We need 1,000 pistons a year for a gripper cylinder of 32 mm bore, working at 6.9 bar from either side. Heights count from the lower face: rubber bumpers 2 mm thick, with bores of 16 and 25 mm, sit on the faces at 0 and 14 mm; a 10 mm rod ends at 3 mm, held by an M5 screw from above and sealed by a 10 x 1.5 mm O-ring. Two nested springs, 22 and 16.6 mm outside, press down with up to 259 N on seats at 6.8 and 6 mm, and the piston also carries a 26 x 3 mm O-ring and a slit magnet ring, 31 mm outside, 25 mm inside and 4 mm high.

Everything here is round, so the piston is turned from 6061-T6 bar. The rod seat, outside and grooves come in one chucking, which keeps the seal groove true to the rod; the spring pocket comes in a second.

The outside is 31.7 mm, so metal stays 0.15 mm off the bore. The seal groove is 26.9 mm in diameter and squeezes the 3 mm cord by about 15%. It lies below the spring pocket, where there is solid metal behind it. The magnet groove lies above, with 1.2 mm of wall to the 22.6 mm pocket. Both sides of that wall see the same pressure.

A 3 mm web between rod seat and pocket takes the screw. The pocket is stepped so that each spring is centred by its own wall. A spigot 1.3 mm high on each face centres a bumper and stays 0.7 mm below its surface, so rubber lands first.

The part in build123d (millimetres):

```python
"""Piston. Origin on the lower face"""

from build123d import *

HOUSING_H = 32
EDGE = 0.3  # broken edges and small lead-ins
BORE = 32
FLOOR = 11
PISTON_GROOVE_D = 26.9
PISTON_GROOVE_W = 4
JOINT_GROOVE_D = 12.4
JOINT_GROOVE_W = 2
ROD_BORE = 10
CHANNEL_Z = 7.5
WEDGE_H = 9.5
WEDGE_LIFT = 1
ROD_L = 30
PISTON_D, PISTON_H, LAND = BORE - 0.3, 14, 2
PISTON_WEB, PISTON_HOLE_D, JOINT_GROOVE_Z = 3, 5.5, -0.3
MAGNET_ID = 25
MAGNET_H = 4
LOWER_SPIGOT_D, UPPER_SPIGOT_D, SPIGOT_H = 16, 25, 1.3
BUMPER_T = 2
OUTER_POCKET_D, INNER_POCKET_D, POCKET_STEP = 22.6, 17, 0.8
WEDGE_Z = CHANNEL_Z + WEDGE_LIFT + WEDGE_H / 2
ROD_Z = WEDGE_Z + WEDGE_H / 2
FLOOR_Z = HOUSING_H + FLOOR
PISTON_Z = FLOOR_Z + BUMPER_T
INNER_SPRING_Z = ROD_Z + ROD_L + PISTON_WEB
OUTER_SPRING_Z = INNER_SPRING_Z + POCKET_STEP
ROD_SEAT_Z = ROD_Z + ROD_L - PISTON_Z
MAGNET_Z = 2 * LAND + PISTON_GROOVE_W
UP = (Align.CENTER, Align.CENTER, Align.MIN)
DOWN = (Align.CENTER, Align.CENTER, Align.MAX)


def mouths(points, z=None, facing=(0, 0, 1)):
    """Places for holes in a face that looks along facing."""
    return Locations(*[Plane(p if z is None else (*p, z), z_dir=facing) for p in points])


def plain_hole(d, depth, lead=EDGE):
    """A hole with a 90 degree lead-in."""
    CounterSinkHole(d / 2, d / 2 + lead, depth, counter_sink_angle=90)


def groove(inner_d, outer_d, z, width):
    """Cuts a ring of rectangular section about the z axis, from z upward."""
    with BuildSketch(Plane.XZ) as section:
        with Locations((inner_d / 2, z)):
            Rectangle((outer_d - inner_d) / 2, width, align=Align.MIN)
    revolve(section.sketch, Axis.Z, mode=Mode.SUBTRACT)


def rims(part, *places):
    """The circular edges of a turned piece, each given by (diameter, z)."""
    circles = part.edges().filter_by(GeomType.CIRCLE)
    return [e for e in circles for d, z in places if abs(e.radius - d / 2) < 1e-4 and abs(e.arc_center.Z - z) < 1e-4]


top = PISTON_H + SPIGOT_H
with BuildPart() as piston:
    Cylinder(PISTON_D / 2, PISTON_H, align=UP)
    # A spigot on each face carries a bumper
    Cylinder(LOWER_SPIGOT_D / 2, SPIGOT_H, align=DOWN)
    Cylinder(UPPER_SPIGOT_D / 2, top, align=UP)
    chamfer(rims(piston, (PISTON_D, 0), (PISTON_D, PISTON_H), (LOWER_SPIGOT_D, -SPIGOT_H), (UPPER_SPIGOT_D, top)), EDGE)
    groove(PISTON_GROOVE_D, BORE, LAND, PISTON_GROOVE_W)
    groove(MAGNET_ID, BORE, MAGNET_Z, MAGNET_H)

    # Seat for the rod, with its O-ring groove
    with mouths([(0, 0)], -SPIGOT_H, (0, 0, -1)):
        plain_hole(ROD_BORE, SPIGOT_H + ROD_SEAT_Z)
    groove(PISTON_HOLE_D, JOINT_GROOVE_D, JOINT_GROOVE_Z, JOINT_GROOVE_W)

    # Stepped spring pocket and screw hole
    with Locations((0, 0, top)):
        plain_hole(OUTER_POCKET_D, PISTON_Z + top - OUTER_SPRING_Z)
        CounterBoreHole(PISTON_HOLE_D / 2, INNER_POCKET_D / 2, PISTON_Z + top - INNER_SPRING_Z, top)

result = piston.part
```
